In a robot's wrist, a small shaft brings power from a bevel gear to the last reducer. Your part holds that shaft's two bearings and closes the rear of the reducer unit, which must come out of the wrist in one piece.

Distances are from the wrist's cross axis, along the tool axis. The wrist has a 54 mm bore with its floor at 35 mm, and a 23.5 mm bore below that. The reducer's fixed ring starts at 40 mm. It is 54 mm across, with a spigot 40 mm in diameter and 2.5 mm long pointing at you, and eight M3 clearance holes on a 47 mm circle. The wrist's floor has M3 threads under four of these.

The bearings are 8 × 16 × 5. The gear's teeth push sideways with up to 60 N, 8 mm from the cross axis. Gear and hub need the space up to 20.5 mm, and the hub of the reducer's input starts at 37 mm. Speed 5,000 rpm; 1,000 a year.

The shaft must run true to the reducer, so the carrier is centred on the reducer's spigot by a 40.01 mm recess. Its 53.8 mm rim stays free in the wrist's bore, where it would otherwise fight that fit.

The bearings go as far apart as the room allows, from 22.5 to 27.5 mm and from 32 to 37 mm. With the gear overhung, the bearing next to it sees 60 × (17 + 9.5)/9.5, about 170 N, which is light for its size. Both sit in one straight 16.02 mm bore, made in one pass, with a 1.5 mm lip at the gear end. The gear's thrust pushes them away from that lip, so their outer rings are bonded in with retaining compound. The boss around them is 23 mm across and starts at 21 mm, clear of the gear.

The rim is 5 mm thick. Four of its eight holes are tapped and hold the reducer unit together. The other four let long screws pass into the wrist, so removing those alone frees the whole unit.

It is turned from 6061 bar, then drilled and tapped. Aluminium keeps the wrist light.

The model, in FreeCAD:

```python
"""J6 carrier."""

import math
import FreeCAD as App
import Part
from FreeCAD import Vector

LEAD = 0.4  # lead-in chamfers and broken edges
SEAT = 0.02
CLOSE = 0.01
FREE = 0.2
CLEAR = {3: 3.4}
B688 = (8, 16, 5)
CARRIER_D = 23
CARRIER_X = (21, 35)
J6_SPLINE_X = 40
SPLINE_SPIGOT = (40, 2.5)
BEARING_LIP = (13.5, 1.5)
SET_14_OD, SET_14_PCD, SET_14_START = 54, 47, 22.5
PILOT = 3


def ring(pcd, count, start=0):
    angles = [math.radians(start + 360 * k / count) for k in range(count)]
    return [Vector(pcd / 2 * math.cos(a), pcd / 2 * math.sin(a), 0) for a in angles]


def stepped(outside, inside):
    """The half section of a turned piece from (diameter, from, to) steps, with its outer corners chamfered."""
    points = [Vector(d / 2, 0, z) for d, *ends in outside for z in ends]
    points += [Vector(d / 2, 0, z) for d, *ends in inside for z in ends][::-1]
    out = []
    for a, p, b in zip(points[-1:] + points, points, points[1:] + points[:1]):
        convex = (p.x - a.x) * (b.z - p.z) > (p.z - a.z) * (b.x - p.x)
        if convex:
            out += [p + (q - p) * (LEAD / (q - p).Length) for q in (a, b)]
        else:
            out.append(p)
    return out


def turn(profile):
    """Revolves a half section into a solid."""
    half = Part.Face(Part.makePolygon(profile + profile[:1]))
    return half.revolve(Vector(0, 0, 0), Vector(0, 0, 1), 360)


def holes(points, d, depth):
    return [Part.makeCylinder(d / 2, depth, p + Vector(0, 0, J6_SPLINE_X - depth)) for p in points]


J6_SCREWS = ring(SET_14_PCD, 8, SET_14_START)
J6_LONG = [p for p in J6_SCREWS if abs(p.x) < abs(p.y)]
J6_SHORT = [p for p in J6_SCREWS if abs(p.x) > abs(p.y)]
SPIGOT_FLOOR = J6_SPLINE_X - SPLINE_SPIGOT[1] - FREE
CARRIER_688_X = (CARRIER_X[0] + BEARING_LIP[1], J6_SPLINE_X - PILOT - B688[2])

profile = stepped(
    [(CARRIER_D, *CARRIER_X), (SET_14_OD - FREE, CARRIER_X[1], J6_SPLINE_X)],
    [(BEARING_LIP[0], CARRIER_X[0], CARRIER_688_X[0]),
     (B688[1] + SEAT, CARRIER_688_X[0], SPIGOT_FLOOR),
     (SPLINE_SPIGOT[0] + CLOSE, SPIGOT_FLOOR, J6_SPLINE_X)])

long_screws = holes(J6_LONG, CLEAR[3], 5)
short_screws = holes(J6_SHORT, 3, 5)  # tapped

result = turn(profile).cut(long_screws + short_screws)
Part.show(result)
```
